- Anchors the upright of a hand-tightened clamp in a welding table. It drops in from above and rests on the table.
- Datum: table top, heights positive upwards.
- Table: hole 28 mm (+0.2/0), plate from 0 to -25.
- Upright: steel bar, 11 mm thick, edges turned round. Its end is at -26.5. Diameter over the edges is 23.53 up to -1, then an R20 blend to 27.83 at +8, held to +12.
- A 6 mm spring pin, 40 long, crosses the bar's thickness at +6.
- Load: the bar is pulled up with 5,000 N acting 154 mm to one side, so 770 N m. Friction in the hole must hold it at a coefficient of 0.10.
- Room: up to 15 mm above the table and 50 mm across.
- Spatter and dust; 10,000 a year.

The moment presses the foot against the top and bottom of the hole with 770 / 0.025 = 31 kN, so I turn it from 42CrMo4 and harden it. The spigot is 27.8 across, which leaves room for slight growth in hardening and pressing. At 28.5 long, with a 1 mm lead, its full diameter passes the plate's lower edge. It then locks at a coefficient of 25 / (2 x 154) = 0.081.

The bore follows the bar: 23.5 in the spigot and 27.8 near the top, each 0.03 tight and ground after hardening. The spigot's wall is only 2.15 mm, but the bar backs it where the table bears, all but the top 1 mm. There the wall thins to 1.8 at the recess under the collar, with the collar itself close above. A ledge 2 mm thick, with a 20 mm hole, stops the bar at its height.

The collar is 40 x 12 and rests on the table. With a plain underside, the 0.5 fillet at the spigot would ride on the hole's edge where that is sharp, and hold the collar up to 0.2 off. So the underside has a recess round the spigot, 0.5 deep and 30 across, with the fillet at its bottom. The collar matches the pin's length, so the pin ends flush. The cross hole is countersunk by 0.5 at both ends.

The part in build123d (millimetres):

```python
"""Foot. Heights count from the spigot's lower end; the table top is at 28.5."""

import math
from build123d import *

SPIGOT_D, SPIGOT_L, SPIGOT_LEAD = 27.8, 28.5, 1
COLLAR_D, COLLAR_H = 40, 12
RECESS_D, RECESS_H = 30, 0.5  # under the collar: keeps the fillet off the hole's edge
FOOT_H = SPIGOT_L + COLLAR_H
EDGE = 0.5  # chamfers
LAND_D, TANG_D, LEDGE_D = 27.8, 23.5, 20  # its bore: in the collar, in the spigot, and under the bar's end
PIN_D = 6
PIN_Z = SPIGOT_L + COLLAR_H / 2
RAIL_Z = 2  # the bar's end, on the ledge
TANG_R = 20
TANG_Z = SPIGOT_L - 1
LAND_Z = TANG_Z + math.sqrt(TANG_R ** 2 - (TANG_R - (LAND_D - TANG_D) / 2) ** 2)

with BuildPart() as foot:
    with BuildSketch(Plane.XZ) as half:
        Polygon((LEDGE_D / 2, 0), (SPIGOT_D / 2, 0), (SPIGOT_D / 2, SPIGOT_L + RECESS_H), (RECESS_D / 2, SPIGOT_L + RECESS_H), (RECESS_D / 2, SPIGOT_L),
                (COLLAR_D / 2, SPIGOT_L), (COLLAR_D / 2, FOOT_H), (LAND_D / 2, FOOT_H),
                (LAND_D / 2, LAND_Z - EDGE), (TANG_D / 2, TANG_Z), (TANG_D / 2, RAIL_Z), (LEDGE_D / 2, RAIL_Z), align=None)
        chamfer([v for v in half.vertices() if v.X > COLLAR_D / 2 - 1 or v.Y > LAND_Z], EDGE)
        chamfer(half.vertices().sort_by_distance((SPIGOT_D / 2, 0))[0], SPIGOT_LEAD)
        fillet(half.vertices().sort_by_distance((SPIGOT_D / 2, SPIGOT_L + RECESS_H))[0], EDGE)
    revolve(axis=Axis.Z)
    with Locations([Plane((0, side * COLLAR_D / 2, PIN_Z), z_dir=(0, side, 0)) for side in (-1, 1)]):
        CounterSinkHole(PIN_D / 2, PIN_D / 2 + EDGE, COLLAR_D / 2, counter_sink_angle=90)

result = foot.part
```
